- Product: a powered prosthetic hand. Part: the gripping end of its little finger, replaceable by hand.
- Datum: the finger's middle joint; x toward the tip, z toward the back.
- It butts on a metal face at x = 12, which is 17.4 mm wide and spans z = -5.9 to 3.2. Below z = -2.3 the middle 14.2 mm of this face are cut away, to make room in a fist.
- From that face a blade sticks out to x = 22: 7 mm wide, z = -3.4 to 0.2. Its last 4 mm start with a square shoulder, 9.6 mm across, and taper to a nose.
- In a fist, the finger's first segment, 11.6 mm wide, lies over the gripping side near the joint. Its underside is 6.9 mm from the joint, which bends by up to 127°. From 12.5 mm behind the joint, a silicone sleeve covers the segment. Its end is cut at 45° beneath, so that it reaches its full thickness there, about 3 mm, only 15.6 mm behind the joint.
- The tip should end between 24 and 30 mm from the joint and look like a finger, nail included.
- It takes up to 32 N on its pad.
- Skin oil, sweat, rough objects.
- 150 a year.

The pad has to grip, give and come off by hand: silicone, pressed in a two-part mould round a core that forms the pocket.

The pocket copies the blade but is 0.3 mm narrower on each side, so the silicone stays stretched. It closes behind the blade's square shoulder, which keeps the tip on without glue.

Under the blade lie about 4 mm of silicone for the pad; beyond its end, 4.5 mm. The outside starts 17.4 mm wide, level with the sides of the metal face, narrows to 13 mm and closes in a dome at x = 26.5. A flat on the back forms the nail and leaves almost 2 mm over the blade.

On the gripping side near the joint, a slanted relief 12.4 mm wide makes room for the first segment, with 0.4 mm on each side and about 1.4 mm beneath its bare metal. It leaves no room for the segment's sleeve: over the last 4° of the bend the tip presses into it, by a little over 1 mm at 127°. Both are silicone and give.

CAD program (build123d, mm):

```python
"""Short fingertip."""

import math
from bisect import bisect
from itertools import accumulate
from build123d import *

AXLE_L = 17.4
FORK_GAP = 14.2
FORK_W = AXLE_L
FORK_END = 12
THROAT_X = 9
RELIEF_ANGLE = 39
RELIEF_DISTANCE = 7.9
TANG_W, TANG_TOP, TANG_BOTTOM, TANG_END, SHORT_TANG_END = 7, 0.2, -3.4, 30, 22
BARB_W, BARB_L, BARB_R, TANG_FILLET, TIP_STRETCH = 9.6, 4, 0.8, 2.1, 0.3
TIP_COLLAR = [(FORK_END, -8.7, 8.7, -6.4, 3.3, 5, -2), (14.5, -8.1, 8.1, -7, 3.3, (3.5, 3.2), -2), (18, -7.5, 7.5, -7.8, 3.3, (2.7, 2.5), -2)]
TIP_ROWS = TIP_COLLAR + [(26, -7.1, 7.1, -8.5, 3.1, (2.6, 2.3), -1.8), (38, -6.1, 6.1, -6.8, 2.6, (2.7, 2.3), -1.2)]
LONG_TIP_ROWS = TIP_COLLAR + [(29, -7.1, 7.1, -8.5, 3.1, (2.6, 2.3), -1.8), (42, -6.1, 6.1, -6.8, 2.6, (2.7, 2.3), -1.2)]
SHORT_TIP_ROWS = TIP_COLLAR + [(26.5, -6.5, 6.5, -7, 2.8, (2.6, 2.3), -1.2)]
TIP_END, SHORT_TIP_END = (7, 15.5), (5, 13)  # lengths of the dome and of the flat nail
NAIL_Z, NAIL_RAMP, NAIL_BLEND_R, TIP_RELIEF_W = 2.1, 3, 4, 12.4
SIDES = (-1, 1)


def section(x, y0, y1, z0, z1, n, mid, slope, side):
    """The outline across X at x: y0 to y1 wide at height mid, z0 to z1 high. n: 2 an ellipse, 3 full, 6 nearly square; (above, below) if they differ. Both halves lean in from mid by slope, the draft."""
    y, half, edges = (y0 + y1) / 2, (y1 - y0) / 2, []
    for high, power in zip((z1 - mid, z0 - mid), n if isinstance(n, tuple) else (n, n)):
        if abs(high) < 1e-6:
            edges.append(Edge.make_line((x, y1, mid), (x, y0, mid)))
            continue
        lean = min(slope * abs(high), 0.6 * half)
        turns = [k * math.pi / 400 for k in range(401)]
        rise = [abs(math.sin(t)) ** (2 / power) if 0 < k < 400 else 0 for k, t in enumerate(turns)]
        fine = [Vector(x, y + (half - lean * r) * math.copysign(abs(math.cos(t)) ** (2 / power), math.cos(t)), mid + high * r) for t, r in zip(turns, rise)]
        run = [0, *accumulate((b - a).length for a, b in zip(fine, fine[1:]))]
        spots = [(bisect(run, s := run[-1] * k / 12) - 1, s) for k in range(1, 12)]
        points = [fine[0], *(fine[i] + (fine[i + 1] - fine[i]) * ((s - run[i]) / (run[i + 1] - run[i])) for i, s in spots), fine[-1]]
        ways = [Vector(0, -lean, way * high).normalized() * (run[-1] / 12) for way in (1, -1)]
        edges.append(Edge.make_spline(points, ways, parameters=list(range(13)), scale=False))
    return Wire([edges[side < 0], Edge.make_line((x, y0, mid), (x, y1, mid))] if side else edges)


def rounded(s, depth, how):
    """Rows that close the end s over depth: a "dome", a barrel about "y" or "z" (which narrows at its tip, for draft), or "flat" with an edge of that radius."""
    x, y0, y1, z0, z1, n, mid = s
    y, out = (y0 + y1) / 2, []
    for f in (0.12, 0.2, 0.3, 0.4, 0.5, 0.6, 0.7, 0.8, 0.87, 0.93, 0.97, 0.99, 1):
        fy, fz = {"dome": (f, f), "y": (1, f), "z": (f, 1 - (1 - f) ** 4 * 1.3), "flat": (1, 1)}[how]
        edge = abs(depth) * (1 - f) * (how == "flat")
        out.append((x + depth * (1 - math.sqrt(1 - f * f)), y + (y0 - y) * fy + edge, y + (y1 - y) * fy - edge, mid + (z0 - mid) * fz + edge, mid + (z1 - mid) * fz - edge, n, mid))
    return out


def even(rows):
    """Rows at even steps, on curves that pass through the given ones and never overshoot them: a loft through uneven sections bulges."""
    flat = [(*r[:5], *(r[5] if isinstance(r[5], tuple) else (r[5], r[5])), r[6]) for r in rows]
    steps = [math.hypot(b[0] - a[0], max(abs(v - u) for u, v in zip(a[1:5], b[1:5]))) for a, b in zip(flat, flat[1:])]
    rates = [[(v - u) / h for u, v in zip(a, b)] for a, b, h in zip(flat, flat[1:], steps)]
    slopes = [rates[0], *([2 * p * q / (p + q) if p * q > 0 else 0 for p, q in zip(a, b)] for a, b in zip(rates, rates[1:])), rates[-1]]
    out, count = [], min(max(round(sum(steps) / 15), 20), 40)
    for i in range(count):
        s, k = i * sum(steps) / (count - 1), 0
        while k < len(steps) - 1 and s > steps[k]:
            s, k = s - steps[k], k + 1
        t, h = s / steps[k], steps[k]
        r = [(1 + 2 * t) * (1 - t) ** 2 * a + t * (1 - t) ** 2 * h * p + t * t * (3 - 2 * t) * b + t * t * (t - 1) * h * q for a, b, p, q in zip(flat[k], flat[k + 1], slopes[k], slopes[k + 1])]
        out.append((*r[:5], (r[5], r[6]), r[7]))
    return out


def laid(rows, wall, start, end, past):
    rows = [(*r[:5], r[5] if len(r) > 5 else 2.5, r[6] if len(r) > 6 else (r[3] + r[4]) / 2) for r in rows]
    if wall:
        slope = lambda k, i: (rows[min(k + 1, len(rows) - 1)][i] - rows[max(k - 1, 0)][i]) / (rows[min(k + 1, len(rows) - 1)][0] - rows[max(k - 1, 0)][0])
        rows = [(r[0], *(r[i] + wall * math.hypot(1, slope(k, i)) * (1 if i % 2 else -1) for i in range(1, 5)), *r[5:]) for k, r in enumerate(rows)]
    for way, how in ((1, start), (-1, end)):
        first, rest = (rows[0], rows[1:]) if way > 0 else (rows[-1], rows[-2::-1])
        first = (first[0] + way * (wall if how else -past * bool(wall)), *first[1:])
        rows = ((rounded(first, way * max(how[0] - wall, 1), how[1]) if how else [first]) + rest)[::way]
    return even(rows)


def body(rows, wall=0.0, start=None, end=None, side=0, past=1.0, draft=1.5, at=Plane.XY):
    """A smooth solid along X through rows (x, y0, y1, z0, z1, n, mid); n and mid may be left off; mid = z0 (a flat bottom) is for solid bodies with square or dome ends only.
    start, end: (depth, "dome", "y", "z" or "flat") closes that end inside the first or last x, round or with an edge radius, and the next row lies further in than depth; None cuts it square and leaves it open.
    With wall: the room inside, which runs past an open end. side: 1 or -1 gives only what lies above or below mid; a room then reaches 1 past it, so that a half shell is the one less the other. at: where X, Y and Z lie."""
    rows = [(*r[:6], r[6] - side * bool(wall)) for r in laid(rows, wall, start, end, past)]
    near = [(rows[max(k - 1, 0)], rows[min(k + 1, len(rows) - 1)]) for k in range(len(rows))]
    steep = [min(math.hypot(1, max(abs(b[1] - a[1]), abs(b[2] - a[2])) / (b[0] - a[0])), 4) for a, b in near]
    return Solid.make_loft([at * section(*r, math.tan(math.radians(draft)) * s, side) for r, s in zip(rows, steep)])


def block(xs, ys, zs, mode=Mode.ADD, place=Location()):
    with Locations(place * Pos(sum(xs) / 2, sum(ys) / 2, sum(zs) / 2)):
        Box(*(abs(b - a) for a, b in (xs, ys, zs)), mode=mode)


def across(width):
    return -width / 2, width / 2


def corners_at(sketch, *points):
    return [min(sketch.vertices(), key=lambda v: math.dist((v.X, v.Y), p)) for p in points]


RELIEF = Rot(0, -RELIEF_ANGLE, 0) * Pos(RELIEF_DISTANCE, 0, 0)  # the face that comes to lie under the housing in a fist


def tang_plan(tang_end, under=0.0):
    """The blade that carries the fingertip, whose square barb keeps the tip on; with under, the narrower pocket for it"""
    barb, neck, head = tang_end - BARB_L, TANG_W / 2 - under, BARB_W / 2 - under
    half = [(THROAT_X, FORK_GAP / 2), (FORK_END, FORK_GAP / 2), (FORK_END, neck), (barb, neck), (barb, head), (barb + 1, head), (tang_end, neck - 1)]
    with BuildSketch(Plane.XY.offset(TANG_BOTTOM)) as plan:
        Polygon(*[(x, -y) for x, y in half], *half[::-1], align=None)
        for x, radius in ((FORK_END, TANG_FILLET), (barb, BARB_R)):
            fillet(corners_at(plan, *[(x, s * neck) for s in SIDES]), radius)
    return plan.sketch


def tip_skin(rows, dome, nail):
    end = rows[-1][0]
    with BuildPart() as skin:
        add(body(rows, end=(dome, "dome"), draft=0))
        with BuildSketch(Plane.XZ) as flat:
            Polygon(root := (end - nail + NAIL_RAMP, NAIL_Z), (end + 1, NAIL_Z - 0.4), (end + 1, 2 * NAIL_Z), (end - nail, 2 * NAIL_Z), align=None)
            fillet(corners_at(flat, root), NAIL_BLEND_R)
        extrude(amount=FORK_W, both=True, mode=Mode.SUBTRACT)
    return skin.part


def tip_room(tang_end):
    """The pocket that is stretched over the tang, and the relief for the housing"""
    with BuildPart() as room:
        extrude(tang_plan(tang_end, TIP_STRETCH), amount=TANG_TOP - TANG_BOTTOM)
        block((-20, 0), across(TIP_RELIEF_W), across(40), place=RELIEF)
    return room.part


TIPS = {"fingertip": (TIP_ROWS, TIP_END, TANG_END), "long": (LONG_TIP_ROWS, TIP_END, TANG_END), "short": (SHORT_TIP_ROWS, SHORT_TIP_END, SHORT_TANG_END)}


def fingertip(rows, ending, tang_end):
    with BuildPart() as tip:
        add(tip_skin(rows, *ending))
        add(tip_room(tang_end), mode=Mode.SUBTRACT)
    return tip.part


result = fingertip(*TIPS['short'])
```
